In a corner-turning puzzle, this hollow corner spins on an axle and holds three neighbours down; heights run from the puzzle's middle along its axis. Neighbours slide on three planes through the middle, 120° apart and 19.47° off the axis, up to 30 mm, above which 0.1 mm coloured film must pass; their hooks bear under it on a 21 mm radius sphere, and 4 mm balls cross each side on a 29.2 mm radius, up to 1.0 mm proud, without touching. The axle is a 4 mm shank from 13 to 30 mm with a 9 mm washer at 29.2 mm and a spring below it, 5.8 mm across and 5.5 mm long; the corner floats 1 mm in and 0.55 mm out, takes 20 N outward, and receives a prise-off cap with six 0.25 mm barbs in a six-sided opening, 80,000 times a year.

The three sides widen upward, so an ABS cup draws straight off along its axis, and the sides are their own draft. Walls are 1.5 mm, and they follow the ball track inward.

The track is sunk 1.2 mm, which keeps 0.2 mm under the ball. Its lower side slopes only 18°, less than the flank's 19.5° lean, so it leaves the mould without a slide. Above 30 mm the flanks lean in 3° from the planes, to make room for the film.

Underneath, the 21 mm sphere has edges rounded to 0.7 mm, so that hooks lead in. A stem with a 4.15 mm bore runs on the shank and ends at 14 mm, 1 mm clear of the seat below. The spring stands in a 6.2 mm well with its floor at 23.7 mm. The well's rim, at 28.65 mm, meets the washer after 0.55 mm of lift and then carries the 20 N past the spring.

Six shallow seats take the cap's barbs, and a notch 0.8 mm deep, right across the rim at one of its points, where it is about 4 mm wide, admits a screwdriver blade. The notch's inner wall stands upright, 21.6 mm from the axis, so that it leaves the mould: square to the sloping rim, it would overhang the floor by 0.63 mm, where only 0.25 mm strips. This leaves 1.2 mm between notch and opening.

The model, in FreeCAD:

```python
"""Fixed corner."""

import math

import FreeCAD as App
import Part
from FreeCAD import Vector

CORNER_LEAN = math.degrees(math.asin(1 / 3))  # between a corner's axis and its three cuts
THIRDS = (0, 120, 240)
FREE, PLAY, SNUG = 0.4, 0.2, 0.05  # round the spring, behind a barb, and below a barb's base
WALL = 1.5
THIN_WALL = 1.2
INNER_R = 0.75
DRAFT, FINE_DRAFT = 1, 0.6
CHAMBER_R, CHAMBER_EDGE_R = 21, 0.7
LOW, TOP = 11, 70  # wedges are drawn between these heights
KITE_OUT, KITE_UP, KITE_TILT, DOME_R = 13.8, 51.4, 52, 150  # each kite is pillowed about this point and normal
RIDGE_R = 5
EDGE_R = 1.5
SEAM = 1.3  # of cap and cup, under the kites
CREASE, RELIEF = 30, 3  # above this height the flanks lean in, so that their stickers pass each other
LIP_NEAR, LIP_NEAR_R, LIP_FAR, LIP_FAR_R, LIP_LEVEL = 15.5, 11, 21.3, 2, 45  # the lip toward a flank and toward an edge
LIP_EDGE_R = 0.3
BARB, BARB_LONG, BARB_WIDE, BARB_LEAD, BARB_BACK = 0.25, 5, 1.1, 35, 55  # height (as much as strips from the mould), base, slopes of lead-in and catch
BARB_ALONG, BARB_UP, BARB_TILT = 0.6, 44.8, 43  # of the way from flank to edge, its catch's height, the rim's fall
NOTCH_AT, NOTCH_WIDE, NOTCH_DEEP = 16.5, 6, 0.8  # to prise a cap off its axle screw
NOTCH_WALL = 21.6  # from the axis to the notch's inner wall, which is upright to leave the mould
AXLE_SCREW = dict(d=2.9, length=9, head_d=7, head_h=2.6, shank_d=4, shank=17)  # pan-head shoulder tapping screw
WASHER_T = 0.8
AXLE_SPRING = dict(wire=0.6, outer=5.8, active_coils=4, free_length=8.1, fitted_length=5.5)
ARM_END = 13
STEM_D, STEM_BORE = 6.3, 4.15
SINK, LIFT = 1, 0.55  # room of a fixed corner, inward to the core's arm and outward to the washer
WELL_D, WELL_HIGH = AXLE_SPRING["outer"] + FREE, AXLE_SPRING["fitted_length"] - LIFT
AXLE_HEAD = ARM_END + AXLE_SCREW["shank"]
WASHER_AT = AXLE_HEAD - WASHER_T
SEAT = WASHER_AT - AXLE_SPRING["fitted_length"]
BALL_DEEP = 1.15
POCKET_D = 4.2
TRACK_WIDE = 1.6
TRACK_DEEP = 1.2
TRACK_SIDES = (18, 35)


def tan(angle):
    return math.tan(math.radians(angle))


def cos(angle):
    return math.cos(math.radians(angle))


def polar(radius, angle, height=0):
    return Vector(radius * cos(angle), radius * math.sin(math.radians(angle)), height)


def shift(x, y, z):
    return App.Placement(Vector(x, y, z), App.Rotation())


def turn_x(angle):
    return App.Placement(Vector(), App.Rotation(Vector(1, 0, 0), angle))


def turn_y(angle):
    return App.Placement(Vector(), App.Rotation(Vector(0, 1, 0), angle))


def turn_z(angle):
    return App.Placement(Vector(), App.Rotation(Vector(0, 0, 1), angle))


def placed(shape, placement):
    """A copy of a shape that was drawn at the origin."""
    shape = shape.copy()
    shape.Placement = placement
    return shape


def polygon(points):
    return Part.makePolygon(points + points[:1])


def side(height, lean, inset=0):
    """How far from its piece's axis a side stands, if it is set in from the cut."""
    return height * tan(lean) - inset / cos(lean)


def on_cut(lean, turn=0):
    """A frame at the middle of the puzzle, in the plane of a side: z out of the piece, -x up the side."""
    return turn_z(turn) * turn_y(90 + lean)


ON_KITE = shift(KITE_OUT, 0, KITE_UP) * turn_y(KITE_TILT)
FLANKS = [on_cut(CORNER_LEAN, turn) for turn in THIRDS]
JOINT = CREASE  # the balls' pockets, in the pieces that pass, end at this height
BALL_UP = JOINT - POCKET_D / 2
BALL_AT = side(BALL_UP, CORNER_LEAN, BALL_DEEP)
TRACK_R = math.sqrt(BALL_AT**2 + BALL_UP**2 - BALL_DEEP**2)


def point_on(edge, t):
    """The point at a fraction of an edge's parameter range."""
    first, last = edge.FirstParameter, edge.LastParameter
    return edge.valueAt(first + t * (last - first))


def on_sphere(body, radius):
    """The edges that lie on a sphere about the middle."""
    return [
        edge for edge in body.Edges
        if all(abs(point_on(edge, t).Length - radius) < 0.01 for t in (0, 0.4, 1))
    ]


def corner_wedge(inset, radius, relief=0):
    """The three-sided wedge between a corner's cuts, one side toward +x; a relief leans its sides in about the crease."""
    size = 4 * TOP
    body = placed(Part.makeBox(size, size, TOP - LOW), shift(-size / 2, -size / 2, LOW))
    block = Part.makeBox(size, size, size)
    for turn in THIRDS:
        flank = turn_z(turn) * shift(side(CREASE, CORNER_LEAN, inset), 0, CREASE) * turn_y(CORNER_LEAN - relief)
        body = body.common(placed(block, flank * shift(-size, -size / 2, -size / 2)))
    return body.makeFillet(radius, [edge for edge in body.Edges if edge.BoundBox.ZLength > 1])


def groove():
    """The ring that leaves the balls' track in a cut, with its floor on z = 0"""
    inner, outer, high = TRACK_R - TRACK_WIDE / 2, TRACK_R + TRACK_WIDE / 2, 2 * TRACK_DEEP
    ring = Part.makeCone(outer, outer + high / tan(TRACK_SIDES[1]), high)
    return ring.cut(Part.makeCone(inner, inner - high / tan(TRACK_SIDES[0]), high))


def roof(depth):
    """All that lies so deep under the three kites and their rounded ridges."""
    plan = polygon([polar(TOP / 2, 60 * k + 30, LOW) for k in range(6)])
    kites = Part.Face(plan).extrude(Vector(0, 0, TOP))
    dome = Part.makeSphere(DOME_R - depth)
    for turn in THIRDS:
        place = turn_z(turn + 60) * ON_KITE * shift(0, 0, -DOME_R) * turn_y(90)
        kites = kites.common(placed(dome, place))
    # the three ridges rise above the middles of the kites
    ridges = [edge for edge in kites.Edges if edge.CenterOfMass.z > KITE_UP]
    return kites.makeFillet(RIDGE_R - depth, ridges)


LIP_POINTS = [polar(LIP_FAR if k % 2 else LIP_NEAR, 60 * k) for k in range(6)]
LIP_TURN = math.degrees(math.atan2(LIP_POINTS[0].x - LIP_POINTS[1].x, LIP_POINTS[1].y))  # from +x to the first side's normal


def lip_outline(height):
    """The rounded outline of the lip at a height."""
    grow = (height - LIP_LEVEL) * tan(FINE_DRAFT)
    arcs = []
    for k in range(6):
        if k % 2:
            reach, radius, half = LIP_FAR, LIP_FAR_R, 60 - LIP_TURN
        else:
            reach, radius, half = LIP_NEAR, LIP_NEAR_R, LIP_TURN
        centre = polar(reach - radius / cos(half), 60 * k, height)
        arcs.append([centre + polar(radius + grow, 60 * k + turn) for turn in (-half, 0, half)])
    edges = []
    for k, arc in enumerate(arcs):
        edges.append(Part.LineSegment(arcs[k - 1][2], arc[0]).toShape())
        edges.append(Part.Arc(*arc).toShape())
    return Part.Wire(edges)


def lip_prism():
    """The six-sided outline of a corner cap's lip, drafted to open upward."""
    reach = LIP_LEVEL - LOW
    return Part.makeLoft([lip_outline(LOW), lip_outline(LIP_LEVEL + reach)], True, True)


def barbs(room=0):
    """The six barbs that run along a corner cap's lip, or with room below and beside them their seats in the cup"""
    near, far = LIP_POINTS[:2]
    origin = near + (far - near) * BARB_ALONG + Vector(0, 0, BARB_UP)
    place = shift(origin.x, origin.y, origin.z) * turn_z(LIP_TURN) * turn_x(-BARB_TILT)
    outlines = []
    for high in (-SNUG, BARB):
        back, lead = high / tan(BARB_BACK), high / tan(BARB_LEAD)
        long, wide = BARB_LONG + 2 * (room - lead), BARB_WIDE + room - back - lead
        corners = [
            Vector(high, -long / 2, -back - wide),
            Vector(high, long / 2, -back - wide),
            Vector(high, long / 2, -back),
            Vector(high, -long / 2, -back),
        ]
        outlines.append(polygon([place.multVec(corner) for corner in corners]))
    barb = Part.makeLoft(outlines, True, True)
    pair = [barb, barb.mirror(Vector(0, 0, 0), Vector(0, 1, 0))]
    return [one.rotated(Vector(0, 0, 0), Vector(0, 0, 1), turn) for turn in THIRDS for one in pair]


def rim_edges(body, *skins):
    """The edges on the lip's outline at the seam."""
    shells = [skin.Shells[0] for skin in skins]

    def on_rim(edge):
        middle = Part.Vertex(point_on(edge, 0.5))
        return all(middle.distToShape(shell)[0] < 0.01 for shell in shells)

    return [edge for edge in body.Edges if on_rim(edge)]


def corner_cup(room):
    """The relieved flanks, open under the cap."""
    seam, lip = roof(SEAM), lip_prism()
    hollow = corner_wedge(WALL, INNER_R, RELIEF).common(lip).common(room)
    cup = corner_wedge(0, EDGE_R, RELIEF).common(seam).cut(hollow)
    cup = cup.makeFillet(LIP_EDGE_R, rim_edges(cup, seam, lip))
    for barb in barbs(PLAY):
        cup = cup.cut(barb)
    return cup


def notch():
    """What is cut from a fixed corner's rim, under the point of the kite toward -x"""
    sag = NOTCH_AT**2 / (2 * DOME_R)
    place = turn_z(180) * ON_KITE * shift(NOTCH_AT - NOTCH_WIDE, -NOTCH_WIDE / 2, -sag - SEAM - NOTCH_DEEP)
    sloping = placed(Part.makeBox(2 * NOTCH_WIDE, NOTCH_WIDE, NOTCH_WIDE), place)
    upright = Part.makeBox(TOP, TOP, TOP, Vector(-NOTCH_WALL - TOP, -TOP / 2, 0))
    return sloping.common(upright)


def drafted(diameter, low, high, taper):
    """A round post or bore between two heights."""
    radius = diameter / 2
    return Part.makeCone(radius, radius - (high - low) * tan(taper), high - low, Vector(0, 0, low))


track = groove()

room = corner_wedge(WALL, INNER_R).cut(Part.makeSphere(CHAMBER_R + WALL))
for flank in FLANKS:
    room = room.cut(placed(track, flank * shift(0, 0, -TRACK_DEEP - WALL)))  # the wall follows the track

corner = corner_cup(room).common(corner_wedge(0, EDGE_R))
corner = corner.cut(Part.makeSphere(CHAMBER_R))
corner = corner.fuse(drafted(STEM_D, ARM_END + SINK, CHAMBER_R, -FINE_DRAFT))  # stem
corner = corner.makeFillet(CHAMBER_EDGE_R, on_sphere(corner, CHAMBER_R))
corner = corner.fuse(drafted(WELL_D + 2 * THIN_WALL, CHAMBER_R, SEAT + WELL_HIGH, DRAFT))  # spring well
corner = corner.cut(drafted(WELL_D, SEAT, SEAT + WELL_HIGH, -FINE_DRAFT))
corner = corner.cut(drafted(STEM_BORE, ARM_END + SINK, SEAT + SINK, -FINE_DRAFT))  # runs on the axle screw's plain shank
corner = corner.cut(notch())
for flank in FLANKS:
    corner = corner.cut(placed(track, flank * shift(0, 0, -TRACK_DEEP)))

result = corner
Part.show(result)
```
